- Closes the outer end of a drone's left wing and turns it up.
- Datum at the wing root's leading edge: x out from the centreline, y aft, z up from the chord plane.
- The wing's skins end at x 1020. The section there has its leading edge at y 73 and its trailing edge at y 310. Both skins are 1.1 thick and open at the end.
- Tape lines the leading edge inside the skins, as far as x 1008.
- Whole span, tip to tip: 2,500 at most.
- Lift on the tip at a 3 g pull-up: about 8 N.
- It is the first thing to touch a door frame or a fence post. Rain and sun.
- 300 a year.

Double curvature, a hollow inside and a plug that fits the wing make this a piece for sintered nylon: no tool, no seam and no separate plug.

The tip runs out to x 1100, so the span is 2,200 mm. Over those 80 mm the leading edge sweeps back from y 73 to 245 and the section rises 20 mm.

The wall is about 0.8 mm, enough for 8 N of lift. The last part of the tip is solid, because that is where it gets hit. The hollow also stops 10 mm ahead of the trailing edge, which leaves that thin edge solid.

A spigot 8 mm long with a 1.1 mm wall slides inside the skins with 0.15 mm for glue. It is open, so the powder leaves through it.

The model, in CadQuery:

```python
"""Left wing tip."""

import math
import cadquery as cq

BOND = 0.15  # glue line
PRINT_WALL = 0.8
ROOT_X, SKIN_END_X, ROOT_CHORD, SWEEP = 118, 1020, 310, 0.081
SKIN_WALL, EDGE_T = 1.1, 0.7  # EDGE_T: half of the trailing edge
SKIN_ROOM = SKIN_WALL + BOND
WING_FOIL = {1: (0.22, 0.27, 0.25), -1: (0.12, 0.05, 0.06)}  # class-shape weights, upper and lower
TIP_ROWS = [(1038, 80, 310, 0), (1056, 95, 310, 0.5), (1072, 117, 312, 2.5), (1084, 146, 315, 7), (1094, 188, 319, 14), (1100, 245, 322, 20)]  # x, leading edge, trailing edge, rise


def curve(points):
    return cq.Edge.makeSpline([cq.Vector(*p) for p in points], parameters=list(range(len(points))))


def closed(*runs):
    """A wire through runs of points: a spline along each run, straight lines between them."""
    edges = []
    for run, after in zip(runs, (*runs[1:], runs[0])):
        edges.append(curve(run))
        if math.dist(run[-1], after[0]) > 1e-6:
            edges.append(cq.Edge.makeLine(cq.Vector(*run[-1]), cq.Vector(*after[0])))
    return cq.Wire.assembleEdges(edges)


def between(rows, x):
    """The row at x, on smooth curves through the given rows."""
    k = min(max(sum(r[0] <= x for r in rows) - 1, 0), len(rows) - 2)
    h = rows[k + 1][0] - rows[k][0]
    t = (x - rows[k][0]) / h

    def slope(i, c):
        a, b = rows[max(i - 1, 0)], rows[min(i + 1, len(rows) - 1)]
        if i in (0, len(rows) - 1):
            return (b[c] - a[c]) / (b[0] - a[0])
        before, after = rows[i][0] - a[0], b[0] - rows[i][0]
        return ((rows[i][c] - a[c]) / before * after + (b[c] - rows[i][c]) / after * before) / (before + after)

    return [(1 + 2 * t) * (1 - t) ** 2 * rows[k][c] + t * (1 - t) ** 2 * h * slope(k, c) + t * t * (3 - 2 * t) * rows[k + 1][c] + t * t * (t - 1) * h * slope(k + 1, c) for c in range(1, len(rows[0]))]


def foil_z(y, chord, weights, wall=0.0):
    """Height of an aerofoil's side over its chord line, y behind the nose, a wall's thickness under the skin."""
    def skin(v):
        t = min(max(v / chord, 0), 1)
        return chord * math.sqrt(t) * (1 - t) * (weights[0] * (1 - t) ** 2 + 2 * weights[1] * t * (1 - t) + weights[2] * t * t) + EDGE_T * t

    return min(skin(y - wall * math.cos(k * math.pi / 60)) - wall * math.sin(k * math.pi / 60) for k in range(61)) if wall else skin(y)


def foil_side(x, nose, tail, side, foil, wall=0.0, end=None, rise=0.0):
    """Points along one side of an aerofoil, from its nose to y = end; a core that ends short has a blunt nose too."""
    start, core = wall, bool(wall and end)
    while core and foil_z(start, tail - nose, foil[side], wall) < 0.4:
        start += 0.05
    ys = [start + ((end or tail) - nose - start) * ((k + core) ** 2 - core) / ((14 + core) ** 2 - core) for k in range(15)]
    return [(x, nose + y, rise + side * foil_z(y, tail - nose, foil[side], wall) * (core or k > 0)) for k, y in enumerate(ys)]


def foil_wire(x, nose, tail, foil, wall=0.0, end=None, rise=0.0):
    return closed(foil_side(x, nose, tail, 1, foil, wall, end, rise), foil_side(x, nose, tail, -1, foil, wall, end, rise)[::-1])


def wing_nose(x):
    return (x - ROOT_X) * SWEEP


def wing_room(x0, x1, wall, end):
    """What fits between the wing's skins, clear of their seams."""
    core = cq.Solid.makeLoft([foil_wire(x, wing_nose(x), ROOT_CHORD, WING_FOIL, wall, end) for x in (x0, x1)], True)
    front = wing_nose(x0) + wall + 1.8
    room = cq.Workplane("XY").box(x1 - x0 + 2, end + 1 - front, 60, centered=False).translate((x0 - 1, front, -20))
    return cq.Workplane(obj=core).intersect(room)


def along_nose(rows, steps):
    """Rows at even steps along the leading edge, each with the stretch that the sweep gives a wall there."""
    run = [0]
    for a, b in zip(rows, rows[1:]):
        run.append(run[-1] + math.dist(a[:2], b[:2]))
    rows = [(s, *row) for s, row in zip(run, rows)]
    for k in range(steps + 1):
        row, ahead = between(rows, run[-1] * k / steps), between(rows, run[-1] * k / steps + 0.1)
        yield *row, min(math.hypot(1, (ahead[1] - row[1]) / (ahead[0] - row[0])), 3)


def make_left_wing_tip():
    x = SKIN_END_X + BOND
    rows = list(along_nose([(x, wing_nose(x), ROOT_CHORD, 0), *TIP_ROWS], 12))
    outside = cq.Solid.makeLoft([foil_wire(x, nose, tail, WING_FOIL, rise=rise) for x, nose, tail, rise, _ in rows])
    hollow = cq.Solid.makeLoft([
        foil_wire(x + (k == 0), nose + 1.5 * (swept - 1), tail, WING_FOIL, PRINT_WALL * (0.75 + 0.25 * swept), tail - 10, rise=rise)
        for k, (x, nose, tail, rise, swept) in enumerate(rows[:-4])
    ])
    return (
        cq.Workplane(obj=outside)
        .union(wing_room(x - 8, x + 1, SKIN_ROOM, ROOT_CHORD - 12))  # spigot
        .cut(cq.Workplane(obj=hollow))
        .cut(wing_room(x - 9, x + 3, SKIN_ROOM + 1.1, ROOT_CHORD - 22))
    )


result = make_left_wing_tip()
```
